Users tighten this nut with two fingers, no tools, to clamp a needle in the foot of a compass. It runs on an M2 x 0.4 steel bolt that stands 3.3 mm out of the leg's flat outer face. The face is the datum. It is 5 mm wide between its chamfered edges, and the bolt's hole in it is 2.2 mm in diameter. The leg is plated zinc, so don't let the nut dig in.

Aim for a pull of about 100 N from some 40 N mm of finger torque. The case allows 15 mm across. Two go into each compass, 100,000 a year in all, and each should cost next to nothing.

Fingers need a knurled rim that stands clear of the leg. The knob is 6.2 mm in diameter and 1.5 mm thick, with 32 grooves at 0.6 mm pitch and 0.15 mm chamfers. At that diameter, 40 N mm takes 13 N at the rim.

A boss 4 mm in diameter and 0.9 mm long holds the knob off the leg. It fits within the 5 mm flat, and spreads 100 N over about 9 mm², or 11 MPa, which is light for zinc. Thread runs through the full 2.4 mm, 1.2 times its diameter, and the bolt's end stands 0.9 mm proud.

To save a knurling step, the nut is cut from C360 brass rod that is already drawn with its grooves. It is then turned, tapped, parted and thinly nickel plated.

CAD program (CadQuery, mm):

```python
"""Clamp nut."""

import cadquery as cq

THREAD = 2
KNURL_DEPTH = 0.2  # straight knurls, DIN 82 RAA
KNOB_D, KNOB_T, KNOB_EDGE, KNOB_TEETH, BOSS_D, BOSS_L = 6.2, 1.5, 0.15, 32, 4, 0.9


def knurl_grooves(d, teeth, z0, z1):
    groove = (
        cq.Workplane("XY", origin=(0, 0, z0))
        .polyline([(-KNURL_DEPTH, 0), (0, -KNURL_DEPTH), (0, KNURL_DEPTH)])
        .close()
        .extrude(z1 - z0)
        .val()
    )
    return (
        cq.Workplane("XY")
        .polarArray(d / 2, 0, 360, teeth)
        .eachpoint(lambda loc: groove.moved(loc))
    )


boss = cq.Workplane("XY").circle(BOSS_D / 2).extrude(BOSS_L)

nut = (
    cq.Workplane("XY", origin=(0, 0, BOSS_L))
    .circle(KNOB_D / 2)
    .extrude(KNOB_T)
    .edges("%CIRCLE")
    .chamfer(KNOB_EDGE)
    .union(boss)
    .faces("<Z")
    .workplane()
    .hole(THREAD)
    .cut(knurl_grooves(KNOB_D, KNOB_TEETH, BOSS_L, BOSS_L + KNOB_T))
)

result = nut
```
